Two of these spring contacts carry up to 7 A from a removable battery to the circuit board of a small quadcopter, so 400,000 are needed a year. The contact hangs from the board, which is 0.8 mm thick with a 1.5 mm hole; take that hole's centre at the board's underside as datum. The battery slides in horizontally and stops with its pad 4.55 mm in front of the datum. The pad is 4.6 mm wide, 5 mm high and centred 10.2 mm down. It lies 1.05 mm behind the front of the battery's case, in a notch about 5 mm wide that reaches from 7.0 to 16.9 mm down. A plastic wall, leaning 0.7°, stands directly behind the contact from 5.2 mm down and can take the spring's load. Ribs leave 6.6 mm of width, and the floor is 18.6 mm down. The contact must press with at least 1.5 N although the battery has some play, and survive repeated battery changes in dry air.

The board's solder joint should not carry the spring, so I use a hairpin. Its straight back, 17 mm long, lies on the wall, and the leaf rises from the bottom toward the battery. The leaf leans 15° and is about 7 mm long. Its rounded nose meets the pad about 10.1 mm down, and its end turns back so that it cannot snag.

It is stamped and bent from 0.3 mm phosphor bronze, which is springy and solders well, then gold plated for the sliding contact. The blade is 4.0 mm wide, within the pad. The tail narrows to 1.4 mm to enter the 1.5 mm hole. Bends have an inside radius of 0.9 mm, three times the thickness.

The shape is drawn as it sits against the battery. Formed 10° further open, it is pushed back about 1.3 mm. I estimate 2.6 N from that and 1.8 N if play and tolerances take up 0.4 mm of it, still to be measured.

The part in CadQuery (millimetres):

```python
"""Contact. A hairpin that hangs from the board, its leaf rising toward the pack; z = 0 is the board's underside, y = 0 the hole's centre.
It is drawn with its back upright. In place it is turned 0.7 degrees about that point, its foot toward the pack, to lie on the wall."""

from math import cos, radians, sin, tan
import cadquery as cq

THIN = 0.95  # wall of the battery's case
PIN_DRAFT = 0.7  # lean of the plastic wall behind the contact, in degrees
CONTACT_Y = -6.5
CONTACT_W = 4.0
CONTACT_T = 0.3
CONTACT_TAIL_W = 1.4
CONTACT_TAIL, CONTACT_BACK, CONTACT_FOOT, CONTACT_TIP = 1.4, 17.0, 0.35, 1.0  # its straight lengths
CONTACT_BEND_R, CONTACT_LEAN, CONTACT_RETURN = 0.9, 15, 55
PACK_FRONT = -3.0


def slope(angle):
    return tan(radians(angle))


def bend(radius, a, b):
    """The step from start to end of an arc that turns from heading a to heading b."""
    a, b = radians(a), radians(b)
    return radius * (sin(b) - sin(a)), radius * (cos(a) - cos(b))


PAD_Y = PACK_FRONT + THIN + 0.1  # the face of the battery's contact pads
CONTACT_R = CONTACT_BEND_R + CONTACT_T / 2
CONTACT_SET = PIN_DRAFT  # in place its back leans so far with the wall; here it is drawn upright
CONTACT_REACH = PAD_Y - CONTACT_Y - CONTACT_T / 2 - (CONTACT_BACK - 8) * slope(CONTACT_SET)
CONTACT_LEAF = (CONTACT_REACH - 2 * CONTACT_R - CONTACT_FOOT) / sin(radians(CONTACT_LEAN))

inner, outer = CONTACT_BEND_R, CONTACT_BEND_R + CONTACT_T
rise = 90 - CONTACT_LEAN  # heading of the leaf
back_turn = rise + CONTACT_RETURN  # heading of the tip

strip = (
    cq.Workplane("YZ")
    # outside of the bends, from the tail to the tip
    .moveTo(-CONTACT_T / 2, CONTACT_TAIL)
    .lineTo(-CONTACT_T / 2, -CONTACT_BACK)
    .tangentArcPoint(bend(outer, -90, 0))
    .polarLine(CONTACT_FOOT, 0)
    .tangentArcPoint(bend(outer, 0, rise))
    .polarLine(CONTACT_LEAF, rise)
    .tangentArcPoint(bend(outer, rise, back_turn))
    .polarLine(CONTACT_TIP, back_turn)
    # across the tip, and back along the inside
    .polarLine(CONTACT_T, back_turn + 90)
    .polarLine(CONTACT_TIP, back_turn + 180)
    .tangentArcPoint(bend(inner, back_turn, rise))
    .polarLine(CONTACT_LEAF, rise + 180)
    .tangentArcPoint(bend(inner, rise, 0))
    .polarLine(CONTACT_FOOT, 180)
    .tangentArcPoint(bend(inner, 0, -90))
    .lineTo(CONTACT_T / 2, CONTACT_TAIL)
    .close()
    .extrude(CONTACT_W / 2, both=True)
)

# the tail is narrower than the strip
shoulder = (
    cq.Workplane("XY")
    .box(CONTACT_W - CONTACT_TAIL_W / 2, 2, 3, centered=(False, True, False))
    .translate((CONTACT_TAIL_W / 2, 0, 0))
)

result = strip.cut(shoulder).cut(shoulder.mirror("YZ"))
```
